- Job: close one upper side of a robot's electronics box, let the boards be seen, and let cooling air out.
- Four needed a year, two per robot.
- Datum: the middle between the two posts, at the deck's top face.
- Posts: facing sides 114 mm apart. Each has an upright groove 6.5 mm deep, 5.2 mm wide at the mouth and 4.8 mm at its floor.
- The pane goes in from above, before the lid, whose underside is 90 mm above the deck.
- Air: a fan blows 6 m³/h in through a 46 mm round opening. It must leave equally by both sides, or the floating robot is pushed along.
- Heat sink: its fins lie 11 to 25 mm above the deck.
- Outside, 8 mm away, a metal wall covers the pane up to 72 mm above the deck, from 38 mm ahead of the datum to 56 mm behind it.

The grooves can hold the pane by themselves, so it needs no screws: a flat piece of clear acrylic, laser-cut.

The groove's floor is 4.8 mm wide, hence 4.5 mm sheet. It must be extruded, which is 4.73 mm thick at most; cast sheet may be 5.35 mm, and then doesn't enter the groove. The width is 126.4 mm against 127 mm from floor to floor, so the pane drops in freely and can't escape sideways. It stands on the deck and is 89.5 mm high, which leaves 0.5 mm under the lid.

Nine upright slots, 4 × 24 mm, open 9 × 92.6 = 833 mm². Two panes together match the fan's 1,660 mm², so the outlets don't throttle it; the air passes them at about 1 m/s. The slots span 6 to 30 mm above the deck, level with the fins. They are centred 15 mm behind the datum, where the outer wall hides them. The same pane on both sides gives equal outlets, so the side thrusts cancel.

CAD program (CadQuery, mm):

```python
"""Side pane. Stands on the deck, in the slots of two posts.

Drawn lying flat: x runs to the rear from the middle between the posts, y is the height above the table. The deck's top face is at y = 123.
"""

import cadquery as cq

BOX_D = 160
PANEL_T = 3
FRAME_D = BOX_D - 2 * PANEL_T
DECK_Z, DECK_T = 120, 3
DECK_TOP = DECK_Z + DECK_T
LID_Z = 213
POST = 20
POST_Y = (FRAME_D - POST) / 2
SIDE_PANE_T, SIDE_PANE_IN, SIDE_PANE_PLAY = 4.5, 6.2, 0.5
VENT_L, VENT_W, VENT_PITCH = 24, 4, 9
SIDE_VENT_Y = 15
SIDE_VENT_Z = 141
SIDE_VENTS = 9


def vents(x, z, count):
    return (
        cq.Workplane("XY")
        .center(x, z)
        .rarray(VENT_PITCH, 1, count, 1)
        .slot2D(VENT_L, VENT_W, 90)
        .extrude(SIDE_PANE_T)
    )


def upright(width, low, high):
    return (
        cq.Workplane("XY")
        .center(0, (low + high) / 2)
        .rect(width, high - low)
        .extrude(SIDE_PANE_T)
    )


pane = upright(2 * (POST_Y - POST / 2 + SIDE_PANE_IN), DECK_TOP, LID_Z - SIDE_PANE_PLAY)
pane = pane.cut(vents(SIDE_VENT_Y, SIDE_VENT_Z, SIDE_VENTS))  # hidden by the outer wall

result = pane
```
